Between a water-cooled copper stage and the hot carrier of a diamond wafer we need a piece that sets how much heat flows down. The plasma heats the rim less than the middle, so the rim must be cooled less.

The stage face is flat, lapped and 60 mm in diameter. The carrier has a flat recess of 60.4 mm in its underside, with a skirt 6 mm deep that must still overlap the stage by at least 1 mm. Everything simply rests, and is lifted off by hand for cleaning.

The carrier runs at 800 to 1200 °C in hydrogen plasma, after pumping to high vacuum. Reckon with 3 kW through the piece. We need 12 a year.

At these temperatures, in hydrogen, molybdenum keeps its strength and still conducts well. The disc is 60 mm across and 4 thick, which leaves the carrier's skirt 2 mm of overlap on the stage.

3 kW over 2827 mm² is 1.06 W/mm². At about 0.1 W/mm K the metal itself drops only some 40 K, so the contact faces decide the rest. I therefore control the contact area. Three ring grooves in the upper face, 4 wide and 0.5 deep, lie on diameters of 26, 38 and 50. Within 22 mm diameter about 77 % of the face still touches; outside it about 39 %.

Closed rings would trap gas under the carrier during pumping, so one straight groove, 4 wide, crosses them all and opens at the rim.

The disc is turned, its grooves are milled, and both faces are ground flat so that contact is even.

The part in build123d (millimetres):

```python
"""Holder spacer. It sets the heat flow from holder to stage; a cross groove vents its rings."""

from build123d import *

RIGHT = (1, 0, 0)
UP = (0, 0, 1)
CUT = Mode.SUBTRACT


def place(point, out=UP, across=None):
    """A frame with z along out; on an upright face x runs to the right and y up."""
    out = Vector(out).normalized()
    if across is None:
        across = RIGHT if abs(out.Z) > 0.999 else Vector(UP).cross(out)
    return Location(Plane(point, across, out))


STAGE_D = 60
DISC_T, DISC_GROOVES, DISC_GROOVE_W, DISC_GROOVE = 4, (26, 38, 50), 4, 0.5  # grooves hold the heat back toward the rim, where the plasma gives less


def block(xs, ys, zs, mode=Mode.ADD, r=0):
    """A box between limits; r rounds the edges along z."""
    with BuildSketch(Plane.XY.offset(min(zs))) as plan:
        with Locations((sum(xs) / 2, sum(ys) / 2)):
            if r:
                RectangleRounded(abs(xs[1] - xs[0]), abs(ys[1] - ys[0]), r)
            else:
                Rectangle(abs(xs[1] - xs[0]), abs(ys[1] - ys[0]))
    extrude(plan.sketch, abs(zs[1] - zs[0]), mode=mode)


def slab(width, height, zs, mode=Mode.ADD, r=0, at=(0, 0)):
    block((at[0] - width / 2, at[0] + width / 2), (at[1] - height / 2, at[1] + height / 2), zs, mode, r)


def rods(d, starts, way, length, mode=Mode.ADD):
    with Locations(*[place(start, way) for start in starts]):
        Cylinder(d / 2, length, align=(Align.CENTER, Align.CENTER, Align.MIN), mode=mode)


def disc(d, zs, mode=Mode.ADD, at=(0, 0)):
    rods(d, [(at[0], at[1], min(zs))], UP, abs(zs[1] - zs[0]), mode)


def turned(outline, at=Location(), mode=Mode.ADD, arc=360):
    """An outline of (r, z), revolved about the z axis of at."""
    with BuildSketch(Plane(at * Plane.XZ.location)) as half:
        Polygon(*outline, align=None)
    revolve(half.sketch.faces(), Axis(at.position, Plane(at).z_dir), arc, mode=mode)


def ring(outer, inner, zs, mode=Mode.ADD, at=Location(), arc=360):
    turned([(inner / 2, zs[0]), (outer / 2, zs[0]), (outer / 2, zs[1]), (inner / 2, zs[1])], at, mode, arc)


groove = (DISC_T - DISC_GROOVE, DISC_T)
with BuildPart() as piece:
    disc(STAGE_D, (0, DISC_T))
    for d in DISC_GROOVES:
        ring(d + DISC_GROOVE_W, d - DISC_GROOVE_W, groove, CUT)
    slab(STAGE_D, DISC_GROOVE_W, groove, CUT)

result = piece.part
```
